Background: a gripper servo is mounted by its back to a flat plate on a robot arm's wrist, but its back has parts that stand out. This piece fills the space between them.

Datum: the servo's axis; "down" is toward its tail.
- Standing 3 mm out of the servo: a 10 mm boss on the axis, and two pads that reach 9.5 mm aside, 25.6 to 32 mm down.
- Sockets 20.4 mm wide, 12.5 to 18.1 mm down, must stay reachable through the plate.
- Two screw heads on the plate, 3.8 mm across and 2 mm high, 8 mm down and ±8 mm aside.
- M2 screws pass through at 8 mm up, ±16 mm aside, and at 22.5 and 30.5 mm down, ±13.5 mm aside.
- Bending of 0.87 N m when the wrist is blocked, shared with the 3 mm plate.
- 1,000 pieces a year.

The thickness follows from the boss: at 3 mm the boss and pads end level with the plate behind, and the servo's flanges lie flat on the frame. Stock 3 mm aluminium sheet, 5052-H32, gives that directly, and a laser cuts the frame complete.

One opening clears everything. It is 21.2 mm wide, so it passes the 20.4 mm sockets and the two screw heads, which reach 9.9 mm from the middle. It starts 6 mm above the axis, 1 mm past the boss, and runs out at the tail end. The frame is therefore a U.

Its two legs are 5.4 mm wide beside the servo's flanges, with the servo's screws through them. In ABS they would carry a little under half of the bending: 410 N mm / 9.6 mm³ across the screw holes, or about 43 MPa. ABS stands roughly 40 MPa, so a wrist blocked at full torque could crack them. That is why the frame is aluminium: far stiffer than the ABS plate behind, it takes nearly all of the bending, 870 N mm / 9.6 mm³ or about 91 MPa, and yields only at about 160 MPa. It weighs about 6 g, some 4 g more than in ABS. Above the legs the frame widens to 38 mm to take the two upper screws.

The part in build123d (millimetres):

```python
"""Adapter frame. The servo's axis is z, its tail points to -x, and the plate behind lies against z = 0."""

from build123d import *

M2_HOLE = 2.2
GRID = 8  # hole pitch of the whole kit
FLANGE_W = 32
FLANGE_TO = 34
FLANGE_X = 13.5
FLANGE_YS = [-6.5 - k * GRID for k in range(4)]
BOSS_D = 10
THIN_T = 3  # aluminium sheet, 5052-H32; ABS legs could crack
LINK_L = 38
ADAPTER_TOP, ADAPTER_SHOULDER, ADAPTER_CORNER = 12.5, -13, 3
FRAME_WINDOW = 21.2
ADAPTER_CORNERS = [(GRID, side * 2 * GRID) for side in (-1, 1)]
ADAPTER_SERVO = [(x, side * FLANGE_X) for x in FLANGE_YS[2:] for side in (-1, 1)]


def both_sides(right):
    """A closed outline from its right half."""
    return right + [(-x, y) for x, y in reversed(right)]


def adapter_sketch():
    """The outline and screw holes, which the plate behind shares."""
    wide, narrow = LINK_L / 2, FLANGE_W / 2
    side = [(wide - ADAPTER_CORNER, ADAPTER_TOP), (wide, ADAPTER_TOP - ADAPTER_CORNER), (wide, ADAPTER_SHOULDER), (narrow, ADAPTER_SHOULDER), (narrow, -FLANGE_TO)]
    with BuildSketch() as plate:
        Polygon(*[(x, y) for y, x in both_sides(side)], align=None)
        with Locations(*ADAPTER_CORNERS, *ADAPTER_SERVO):
            Circle(M2_HOLE / 2, mode=Mode.SUBTRACT)
    return plate.sketch


with BuildPart() as frame:
    with BuildSketch():
        add(adapter_sketch())
        with Locations((BOSS_D / 2 + 1, 0)):  # clears the servo's boss and pads
            RectangleRounded(2 * FLANGE_TO, FRAME_WINDOW, 3, align=(Align.MAX, Align.CENTER), mode=Mode.SUBTRACT)
    extrude(amount=THIN_T)

result = frame.part
```
